Please design the seal between a wafer pod and the wall plate of its opener. It sits in a closed groove around the window. On its middle line the groove is 379 mm wide and 321 mm high, with corners of 17 mm radius. It is 7 mm broad and 1.2 mm deep.

Measured from the groove's floor, the pod's flat face stops 2.2 mm up. It arrives square to the plate and leaves again at every pod change.

The pod is held with 214 N, and shutting its lid uses 137 N of that. The seal may take 20 N at most, all round. The clean side is only 2 Pa above the room. The seal faces open wafers, so it must not shed, and it is wiped with alcohol and water. Yearly need: 300.

A solid cord squeezed all along a 1.37 m loop would eat up the force allowance, and 2 Pa needs no such pressure. So the section is a thin lip on a flat foot.

The foot is 1.2 mm thick, as deep as the groove, and lies along the groove's inner side, where it is bonded. From it a lip about 0.8 mm thick slants outward to a height of 3 mm. The pod's face stops at 2.2 mm, so it bends the lip by 0.8 mm. I expect about 15 N for the whole loop, still to be tested. Unbent, the tip stands 0.5 mm inside the groove's outer wall.

The material is FKM of 60 Shore A, which stands the wiping. The 15 N rests on that hardness: the common 75 Shore A is about twice as stiff and would take some 30 N, over the 20 N allowed. The loop is compression moulded in one piece, so there is no joint to leak or shed. It needs its own mould, the price of a loop without a splice.

CAD program (OpenSCAD, mm):

```openscad
// Pod seal.

$fn = 96;

GROOVE_DEPTH = 1.2;
POD_SEAL = [379, 321, 17];  // a groove: width, height and corner radius of its middle line
SEAL_SECTION = [[-3.4, 0], [-1.45, 0], [3, 2.3], [2.6, 3], [-0.95, GROOVE_DEPTH], [-3.4, GROOVE_DEPTH]];

// A ring of section (out, up) along a round-cornered rectangle.
module ring(w, h, r, section) {
    steps = $fn / 4;  // facets in each corner
    corners = [[1, 1], [-1, 1], [-1, -1], [1, -1]];
    n = len(section);
    stations = 4 * (steps + 1);

    points = [
        for (q = [0:3], i = [0:steps], p = section)
            let (a = 90 * (q + i / steps))
            [
                corners[q][0] * (w / 2 - r) + (r + p[0]) * cos(a),
                corners[q][1] * (h / 2 - r) + (r + p[0]) * sin(a),
                p[1]
            ]
    ];
    faces = [
        for (s = [0:stations - 1], k = [0:n - 1])
            let (t = (s + 1) % stations, m = (k + 1) % n)
            [s * n + k, s * n + m, t * n + m, t * n + k]
    ];
    polyhedron(points, faces, convexity = 4);
}

sizes = POD_SEAL;

w = sizes[0];
h = sizes[1];
r = sizes[2];

rotate([90, 0, 0])
    ring(w, h, r, SEAL_SECTION);
```
